- The rear half of an upright indoor robot's white outer body, from 20 to about 1,050 mm above the floor.
- Datum: floor under the drive axle's middle; x across, y forward, z up.
- Front half: meets it at y 0 up to z 675, then leans back to 11.5° in the head. Its 4 mm tongue enters here. Screws at x ±122, z 905 and 958.
- Two 20 mm square tubes on y 0 inside the struts; screws from the front at (x, z) ±88.7, 420; ±56.1, 560; ±50.2, 700.
- Clear view between the struts, z 116 to 824, at most 236 wide.
- Skirt screws: (±135, −160, 52).
- Caster swings 33 about (0, −200); its bracket reaches z 57.
- Ultrasonic heads, 16 mm: x ±29, z 74. Arched panels, 34 wide: x ±85, up to z 67; their 2.9 mm screws enter bosses at (±60, −201, 48) and (±110, −184, 48).
- Wheel covers: each closes an arch in the side that both halves share, from y −107.5 to 107.5 at the skirt and up to z 120.5. A cap closes the open top.
- A 100 x 72 computer at z 930 is serviced from behind, under a clip-on cover.
- 20 N may rest on the base. 2,000 a year.

One deep piece has to give the outer skin, half of the view opening's wall, and seats for screws and sensors. At 2,000 a year that suits injection moulding in ABS, pulled along y. The walls are 3.5 mm, with 1.5 degrees of draft on the skin and struts. The deck falls 1 degree to the rear.

The seam edge is rebated for the front half's tongue. Screw bosses stand at the tube faces with 2.8 mm pilots for 3.5 mm thread-forming screws. The long ones are relieved at the mouth, which keeps their core pins stiff. Thin cross ribs also bear on the tubes at three heights.

A fairing about 90 mm wide covers the caster, meets the skin at about z 62 and blends into it on an 8 mm radius. The service opening is 206 x 150 mm, so the computer passes easily. It sits in a 3 mm floor with four ramped catches for the cover's clips, and a notch at one side lets the cover be pried off. The view opening's rim is rounded to 4 mm.

The part in FreeCAD (millimetres):

```python
"""Rear shell."""

import FreeCAD as App
import Part
from FreeCAD import Vector
from math import asin, cos, degrees, dist, hypot, radians, sin, sqrt, tan

REAR, FRONT = -1, 1
SIDES = (-1, 1)
BODY = [  # height, half width, depth behind the seam, depth before it, fullness behind, fullness before (2 is an ellipse)
    (16, 197, 213, 189, 2.1, 2.5),
    (55, 209, 227, 187, 2.2, 2.4),
    (95, 213, 209, 151, 2.3, 2.5),
    (140, 210, 168, 123, 2.3, 2.5),
    (200, 194, 126, 98, 2.4, 2.5),
    (280, 164, 99, 76, 2.4, 2.6),
    (370, 130, 81, 56, 2.4, 2.8),
    (460, 100, 66, 44, 2.3, 3.2),
    (550, 77, 54, 41, 2.2, 3.7),
    (630, 66, 48, 41, 2.2, 4.2),
    (700, 67, 47, 41, 2.2, 4.5),
    (760, 82, 57, 40, 2.2, 4.7),
    (815, 107, 82, 37, 2.2, 4.9),
    (865, 132, 109, 35, 2.2, 5),
    (915, 147, 122, 34, 2.2, 5),
    (960, 148, 114, 34, 2.2, 5),
    (1000, 135, 91, 33, 2.2, 5),
    (1030, 108, 67, 31, 2.2, 5),
    (1058, 62, 40, 26, 2.2, 5),
]
WINDOW = [  # half of the opening between the struts, at the seam, from the deck up: x, z
    (0, 116), (38, 117), (74, 123), (101, 137), (115, 158), (118, 185), (109, 240), (90, 320), (70, 410),
    (52, 500), (38, 580), (33, 650), (34, 715), (39, 760), (41, 785), (36, 806), (21, 820), (0, 824),
]
WALL = 3.5  # body shells
DRAFT = 1.5
DECK_FALL = {REAR: 1, FRONT: 9}  # the deck falls away from the seam by these angles
SKIRT_Z, SKIRT_DRAFT = 20, 0.7
RIM_RADIUS = 4  # round the opening
SEAM_GAP = 0.5
LIP, LIP_LAND = 4, 1.6  # the front shell's tongue in the rear shell's rebate
HEAD_TILT = 11.5
NECK_Z, NECK_BLEND = 765, 90  # the seam turns back into the head's lean here
CROWN_Z = 1051  # the shells end under the cap
BULGE_Y, BULGE_Z, BULGE_WIDE, BULGE_LONG, BULGE_HIGH = -196, 14, 46, 48, 62  # over the rear caster
BULGE_BLEND = 8
ARCH_LONG, ARCH_HIGH, ARCH_FULLNESS = 110, 102, 2.3  # wheel arch: half length, height over the skirt
LIGHT_LAP = 2.5
ARCH_Z = SKIRT_Z + 1
SONAR_D = 16
SONAR_SLEEVE_D = 19
SONAR_SEAT = 7
SONAR_NOSE = 5
REAR_SONARS = [(-29, 74), (29, 74)]  # x, z
INSERT_X = 85
INSERT_WIDE = 34
INSERT_TOP = 67
INSERT_EARS = [(60, -201), (110, -184)]
INSERT_EAR_Z = 48
COVER_RADIUS, COVER_Y, COVER_Z, COVER_TILT = 280, -113, 920, 5  # the head cover parts from the shell on this cylinder
FLANGE = 3  # the shell's floor under the head cover
HATCH_WIDE, HATCH_HIGH, HATCH_Z, HATCH_RADIUS = 206, 150, 930, 50  # service opening in it
HATCH_Y, HATCH_DRAFT = -80, 1  # it has that size here, and widens rearward
LATCH_X = 36
LATCH_BARB = 0.6
LATCH_PLAY = 0.15
CATCH_WIDE = 6
CATCH_DEEP = 7
NOTCH_X, NOTCH_Z, NOTCH_LONG, NOTCH_Y = -135, 946, 32, -71.5  # pry notch
TAPPER_PILOT = 2.8
TAPPER_CLEAR = 3.9
BOSS_D = 7
STRUT_RELIEF = 6
SMALL_PILOT = 2.3
SMALL_BOSS_D = 6
HEAD_SCREWS = [(x * 122, z) for x in SIDES for z in (905, 958)]  # rear shell to front shell
HEAD_MEET = 2.5  # their bosses meet this far behind the seam
STRUT_SCREW_Z = (420, 560, 700)  # each screw draws both shells onto the tube
STRUT_RIB_Z = (450, 580, 745)  # the rear shell bears on the tubes
SKIRT_SCREWS = {REAR: (135, -160), FRONT: (128, 144)}  # x, and y of the boss's mouth
SKIRT_SCREW_Z = 52
TUBE = 20
TUBE_LEAN, TUBE_FLARE, TUBE_RADIUS = 14, 7, 600  # leans in, is rolled through the waist and flares out again
WAIST_X = 48.5
WAIST_Z = 655


def spline(points, parameters, periodic=False):
    """The smooth curve that passes the points at those parameters."""
    curve = Part.BSplineCurve()
    curve.interpolate(Points=points, PeriodicFlag=periodic, Parameters=[float(p) for p in parameters])
    return curve


def lines(corners):
    """Straight edges from corner to corner."""
    return [Part.makeLine(a, b) for a, b in zip(corners, corners[1:])]


def loft(wires, ruled=False):
    """A solid through the wires."""
    return Part.makeLoft(wires, True, ruled, False, 8)


def distances(points):
    """How far along their polyline the points lie."""
    run = [0.0]
    for a, b in zip(points, points[1:]):
        run.append(run[-1] + dist(a, b))
    return run


def through(rows):
    """The smooth curve through rows of (z, a, b, c), as a function of z."""
    curve = spline([Vector(*row[1:]) for row in rows], [row[0] for row in rows])
    return lambda z: tuple(curve.value(z))


body_sizes = through([row[:4] for row in BODY])
body_fullness = through([(row[0], *row[4:], row[0]) for row in BODY])


def seam(z):
    """y of the seam between the shells: upright through base and struts, then leaning back with the head."""
    rise = z - NECK_Z
    return -tan(radians(HEAD_TILT)) * (rise if rise > NECK_BLEND else max(rise + NECK_BLEND, 0) ** 2 / (4 * NECK_BLEND))


def oval(angle, fullness):
    """A point of the unit oval of that fullness."""
    c, s = cos(radians(angle)), sin(radians(angle))
    reach = (abs(c) ** fullness + abs(s) ** fullness) ** (-1 / fullness)
    return c * reach, s * reach


def skin(z, angle, side, under=0):
    """The point at height z on the rear or front skin, or that far under it; angle runs from 0 at +x to 180."""
    if under:
        start = z
        for _ in range(4):
            at = skin(start, angle, side)
            outward = (skin(start, angle + 0.01, side) - at).cross(skin(start + 0.01, angle, side) - at)
            outward.normalize()
            outward = outward * side
            start = z + under * outward.z
        at = at - outward * under
        return Vector(at.x, at.y, z)
    half, *depths = body_sizes(z)
    c, s = oval(angle, body_fullness(z)[side > 0])
    lean = tan(radians(DRAFT)) * hypot(1, body_sizes(z + 1)[0] - half) * depths[side > 0] * s * (1 - s)
    return Vector((half - lean) * c, seam(z) + side * depths[side > 0] * s, z)


def skin_y(x, z, side):
    """y of the skin over x, z."""
    half, *depths = body_sizes(z)
    fullness = body_fullness(z)[side > 0]
    return seam(z) + side * depths[side > 0] * (1 - abs(x / half) ** fullness) ** (1 / fullness)


def section(z, side, under, start, steps):
    """Half of the body at height z. The curve starts that far from the seam; steps (under the skin, from the seam) carry it on as a lip."""
    first = degrees(asin(start / body_sizes(z)[1 + (side > 0)]))
    angles = [first + (180 - 2 * first) * (k / 20 - 0.06 * sin(radians(18 * k))) for k in range(21)]
    points = [skin(z, angle, side, under) for angle in angles]
    lip = [Vector(skin(z, 0, side, depth).x, seam(z) + side * away, z) for depth, away in steps]
    corners = [points[-1], *(Vector(-p.x, p.y, z) for p in lip), *reversed(lip), points[0]]
    return Part.Wire([spline(points, range(21)).toShape(), *lines(corners)])


def half_body(side, under=0, start=SEAM_GAP / 2, steps=(), low=BODY[0][0], high=BODY[-1][0] - 2):
    """One half of the body as a solid, lofted through sections that lie evenly along its flank."""
    heights = [low + (high - low) * k / 400 for k in range(401)]
    run = distances([(z, *body_sizes(z)[:2]) for z in heights])
    count = max(round(run[-1] / 26), 8)
    levels = [min(zip(run, heights), key=lambda r: abs(r[0] - run[-1] * k / count))[1] for k in range(count + 1)]
    return loft([section(z, side, under, start, steps) for z in levels])


def window_curve(side, offset, away=None, y=None):
    """The opening's outline with its draft, offset into the struts: at a distance from the seam, or in the plane y."""
    loop = [*WINDOW, *((-x, z) for x, z in WINDOW[-2:0:-1])]
    along = distances(loop + loop[:1])
    outline = spline([Vector(x, 0, z) for x, z in loop], along, True)
    points = []
    for (x, z), s in zip(loop, along):
        way = outline.getD1(s)[1]
        way.normalize()
        draft = DRAFT + (DECK_FALL[side] - DRAFT) * max(way.x, 0) ** 2
        at = seam(z) + side * away if y is None else y
        out = offset + max(side * (at - seam(z)), 0) * tan(radians(draft))
        points.append(Vector(x + way.z * out, at, z - way.x * out))
    return Part.Wire([spline(points, along, True).toShape()])


def window(side, steps):
    """What the opening takes from one half; steps: (offset into the struts, distance from the seam)."""
    near = window_curve(side, steps[-1][0], y=-side * 30)
    far = window_curve(side, steps[0][0], y=side * 240)
    return loft([far, *(window_curve(side, offset, away) for offset, away in steps), near], ruled=True)


def tapered(outline, start, end, draft=DRAFT):
    """A drafted prism: outline(grow, level) gives its wire, which grows toward the end."""
    return loft([outline(0, start), outline(abs(end - start) * tan(radians(draft)), end)], ruled=True)


def pin(x, z, d, start, end, draft=0.7):
    """A round boss or hole along y, of diameter d at start, growing toward the end."""
    circles = []
    for k in range(3):
        y = start + (end - start) * k / 2
        circles.append(Part.Circle(Vector(x, y, z), Vector(0, 1, 0), d / 2 + abs(y - start) * tan(radians(draft))))
    return loft([Part.Wire([circle.toShape()]) for circle in circles])


def boss(x, z, mouth, side, d=BOSS_D, pilot=TAPPER_PILOT, relief=0):
    """A screw boss from its mouth to the wall, cored right down, with a lead-in. A long one is relieved, which keeps its core pin stiff."""
    root, start = skin_y(abs(x) - d, z, side) + side * 4, mouth + side * relief
    cores = [pin(x, z, pilot, start - side, root + side, -0.6), pin(x, z, pilot + 1.4, start - side * 0.2, start + side * 0.8, -45)]
    body = pin(x, z, d + bool(relief), mouth, root).cut(cores)
    return body.cut(pin(x, z, pilot + 2, mouth - side, start, -1)) if relief else body


def slab(points, wide=600):
    """A polygon of (y, z), drawn right across the robot."""
    corners = [Vector(-wide / 2, y, z) for y, z in points]
    return Part.Face(Part.makePolygon(corners + corners[:1])).extrude(Vector(wide, 0, 0))


def between_skirt_and_crown():
    """The room between the shell's lower and upper edge, which both have draft."""
    skirt, crown = tan(radians(SKIRT_DRAFT)), tan(radians(DRAFT))
    return slab([
        (300, SKIRT_Z - 300 * skirt),
        (-300, SKIRT_Z + 300 * skirt),
        (seam(CROWN_Z) - 300, CROWN_Z - 300 * crown),
        (seam(CROWN_Z) + 300, CROWN_Z + 300 * crown),
    ])


def arch_point(angle, inset=0):
    """y, z on the wheel arch, or that far inside it."""
    c, s = oval(angle, ARCH_FULLNESS)
    return (ARCH_LONG - inset) * c, ARCH_Z + (ARCH_HIGH - inset) * s


def arch(inset, x):
    """The arch's outline in the plane x, carried down past the skirt."""
    points = [Vector(x, *arch_point(7.5 * k, inset)) for k in range(25)]
    corners = [points[-1], points[-1] - Vector(0, 0, 70), points[0] - Vector(0, 0, 70), points[0]]
    return Part.Wire([spline(points, range(25)).toShape(), *lines(corners)])


def insert_outline(x, grow, y):
    """The arched outline of a rear insert in the plane y."""
    r, top = INSERT_WIDE / 2 + grow, INSERT_TOP - INSERT_WIDE / 2
    corners = [Vector(x - r, y, top), Vector(x - r - 2, y, 0), Vector(x + r + 2, y, 0), Vector(x + r, y, top)]
    return Part.Wire([Part.Arc(corners[-1], Vector(x, y, top + r), corners[0]).toShape(), *lines(corners)])


def bulge(under=0):
    """The fairing over the rear caster."""
    wide, long, high = (size - under for size in (BULGE_WIDE, BULGE_LONG, BULGE_HIGH))
    sections = []
    for a in range(0, 81, 10):
        centre = Vector(0, BULGE_Y, BULGE_Z + high * sin(radians(a)))
        ellipse = Part.Ellipse(centre + Vector(0, long * cos(radians(a)), 0), centre - Vector(wide * cos(radians(a)), 0, 0), centre)
        sections.append(Part.Wire([ellipse.toShape()]))
    return loft(sections)


def crease(body):
    """The edges along which the bulge meets the skin."""
    return [
        edge for edge in body.Edges
        if SKIRT_Z < edge.CenterOfMass.z < BULGE_Z + BULGE_HIGH and abs(edge.CenterOfMass.x) < BULGE_WIDE
    ]


def cover_seat_y(x, z):
    """y of the cylinder on which the head cover parts from the rear shell."""
    return COVER_Y - (z - COVER_Z) * tan(radians(COVER_TILT)) + COVER_RADIUS - sqrt(COVER_RADIUS**2 - x**2) / cos(radians(COVER_TILT))


def behind_cover_seat(offset):
    """All of the head that lies behind that cylinder; a positive offset moves the cylinder rearward."""
    axis = Vector(0, -sin(radians(COVER_TILT)), cos(radians(COVER_TILT)))
    drum = Part.makeCylinder(COVER_RADIUS + offset, 400, Vector(0, COVER_Y + COVER_RADIUS, COVER_Z) - axis * 200, axis)
    return Part.makeBox(340, 170, 250, Vector(-170, -200, 805)).cut(drum)


def hatch(grow, y):
    """The service opening's outline in the plane y."""
    w, h, r = HATCH_WIDE / 2 + grow, HATCH_HIGH / 2 + grow, HATCH_RADIUS + grow
    a, b = w - r, h - r
    up = Vector(0, 0, 1)
    outline = Part.Wire([
        Part.makeLine(Vector(-a, -h, 0), Vector(a, -h, 0)),
        Part.makeCircle(r, Vector(a, -b, 0), up, 270, 360),
        Part.makeLine(Vector(w, -b, 0), Vector(w, b, 0)),
        Part.makeCircle(r, Vector(a, b, 0), up, 0, 90),
        Part.makeLine(Vector(a, h, 0), Vector(-a, h, 0)),
        Part.makeCircle(r, Vector(-a, b, 0), up, 90, 180),
        Part.makeLine(Vector(-w, b, 0), Vector(-w, -b, 0)),
        Part.makeCircle(r, Vector(-a, -b, 0), up, 180, 270),
    ])
    outline.Placement = App.Placement(Vector(0, y, HATCH_Z), App.Rotation(Vector(1, 0, 0), 90))
    return outline


def hatch_edge(x, z, angle):
    """The point of the hatch's edge, in the middle of the flange, that has its place at x, z and looks outward along angle."""
    y = cover_seat_y(x, z) + FLANGE / 2
    return Vector(x, y, z) + Vector(cos(radians(angle)), 0, sin(radians(angle))) * ((HATCH_Y - y) * tan(radians(HATCH_DRAFT)))


def latches():
    """x, z, outward way along z, and y of the catching face, for the head cover's four latches."""
    edges = [(hatch_edge(s * LATCH_X, HATCH_Z + up * HATCH_HIGH / 2, 90 * up), up) for s in SIDES for up in SIDES]
    return [(p.x, p.z, up, p.y - FLANGE / 2 + CATCH_DEEP) for p, up in edges]


def catch(x, z, up, y):
    """The ramped nub on the hatch's edge that a latch of the cover rides over. Its root lies deep in the flange."""
    tip, root = LATCH_PLAY + LATCH_BARB, y - CATCH_DEEP + 1
    nub = slab([(root, z + up * 3), (root, z + up * 0.3), (y - 1.5, z - up * tip), (y - 0.4, z - up * tip), (y, z), (y, z + up * 2.8)], CATCH_WIDE)
    return nub.translated(Vector(x, 0, 0))


def tube_x(z):
    """x of a strut tube's centre line at height z."""
    angle = radians(TUBE_FLARE if z > WAIST_Z else TUBE_LEAN)
    rolled = min(abs(z - WAIST_Z), TUBE_RADIUS * sin(angle))
    return WAIST_X + TUBE_RADIUS - sqrt(TUBE_RADIUS**2 - rolled**2) + (abs(z - WAIST_Z) - rolled) * tan(angle)


STRUT_SCREWS = [(s * tube_x(z), z) for s in SIDES for z in STRUT_SCREW_Z]


def arch_openings():
    return [Part.Face(arch(LIGHT_LAP, x * 150)).extrude(Vector(x * 150, 0, 0)) for x in SIDES]


def insert_prism(side):
    """The opening for a rear insert. It widens inward, since the insert goes in from there."""
    return tapered(lambda grow, y: insert_outline(side * INSERT_X, grow, y), -226, -176, 1)


def sonar_seats(places, side):
    """For each ultrasonic head: the collar inside the shell, the sleeve's seat in it, and the bore through the skin."""
    collars, seats, bores = [], [], []
    for x, z in places:
        y = sonar_y(x, z, side)
        collars.append(pin(x, z, SONAR_SLEEVE_D + 4, y - side * SONAR_SEAT, y + side * 22))
        seats.append(Part.makeCylinder(SONAR_SLEEVE_D / 2, SONAR_SEAT + 1, Vector(x, y, z), Vector(0, -side, 0)))
        bores.append(pin(x, z, SONAR_D, y - side, y + side * 26, DRAFT))
    return collars, seats, bores


def sonar_y(x, z, side):
    """y of the shoulder that an ultrasonic head's sleeve stops on."""
    return side * round(side * skin_y(abs(x) + 6, z + SONAR_SLEEVE_D / 2, side) - SONAR_NOSE)


def shell_outside():
    """The shell's outer body, with the opening."""
    return half_body(REAR).cut(window(REAR, [(0, -1)]))


def rim(part, side):
    """The edges where the opening's wall meets the outer skin."""
    def on_rim(p):
        return WINDOW[0][1] - 40 < p.z < WINDOW[-1][1] + 10 and abs(p.x) < 0.9 * body_sizes(p.z)[0] and abs(p.y - skin_y(p.x, p.z, side)) < 1.5
    return [edge for edge in part.Edges if edge.Length > 20 and all(on_rim(p) for p in edge.discretize(Number=4))]


def shell_room():
    """The room in the shell; it widens into the rebate."""
    start, steps = LIP + 0.4, [(LIP_LAND + 0.2, LIP + 0.4), (LIP_LAND, -2)]
    liner = [(WALL, LIP + 0.5), (LIP_LAND + 0.05, LIP + 0.5), (LIP_LAND - 0.2, -3)]
    return half_body(REAR, WALL, start, steps, high=CROWN_Z + 2).cut(window(REAR, liner))


def rear_shell_forms():
    """Outer body, room, and the openings that the mould's cavity forms."""
    collars, seats, bores = sonar_seats(REAR_SONARS, REAR)
    catches = [catch(*latch) for latch in latches()]

    outside = shell_outside().fuse(bulge())
    outside = outside.makeFillet(BULGE_BLEND, crease(outside))
    outside = outside.cut(behind_cover_seat(0)).common(between_skirt_and_crown())

    x, y = SKIRT_SCREWS[REAR]
    room = shell_room().fuse(bulge(WALL))
    room = room.makeFillet(BULGE_BLEND + WALL, crease(room))
    room = room.cut(behind_cover_seat(-FLANGE)).common(between_skirt_and_crown())
    room = room.cut([
        *collars,
        *(boss(s * x, SKIRT_SCREW_Z, y, REAR) for s in SIDES),
        *(boss(s * ear_x, INSERT_EAR_Z, ear_y, REAR, SMALL_BOSS_D, SMALL_PILOT) for s in SIDES for ear_x, ear_y in INSERT_EARS),
        *(pin(x, z, 11.5, seam(z) - HEAD_MEET, cover_seat_y(abs(x) - 8, z), 1) for x, z in HEAD_SCREWS),
        *(boss(x, z, -TUBE / 2, REAR, relief=STRUT_RELIEF) for x, z in STRUT_SCREWS),
        *(slab([(-TUBE / 2, z - 0.6), (-90, z - 1.4), (-90, z + 1.4), (-TUBE / 2, z + 0.6)]) for z in STRUT_RIB_Z),
        *catches,
    ])
    room = room.fuse(seats)

    opening = tapered(hatch, HATCH_Y, -135, HATCH_DRAFT).common(behind_cover_seat(0.8 - CATCH_DEEP)).cut(catches)
    notch = slab([(NOTCH_Y, NOTCH_Z - NOTCH_LONG / 2), (-95, NOTCH_Z - NOTCH_LONG / 2 - 0.5), (-95, NOTCH_Z + NOTCH_LONG / 2 + 0.5), (NOTCH_Y, NOTCH_Z + NOTCH_LONG / 2)], 20)
    notch = notch.rotated(Vector(0, NOTCH_Y, 0), Vector(0, 0, 1), -2).translated(Vector(NOTCH_X - 10, 0, 0))
    cups = [
        pin(x, z, 8, seam(z) - HEAD_MEET - FLANGE, -100, 0.9).fuse(pin(x, z, TAPPER_CLEAR, seam(z) - HEAD_MEET + 0.5, seam(z) - HEAD_MEET - FLANGE - 1))
        for x, z in HEAD_SCREWS
    ]
    return outside, room, [opening, notch, *cups, *bores]


outside, room, openings = rear_shell_forms()
shell = outside.cut(room)
shell = shell.cut([*openings, *arch_openings(), *(insert_prism(s) for s in SIDES)]).removeSplitter()

result = shell.makeFillet(RIM_RADIUS, rim(shell, REAR))
Part.show(result)
```
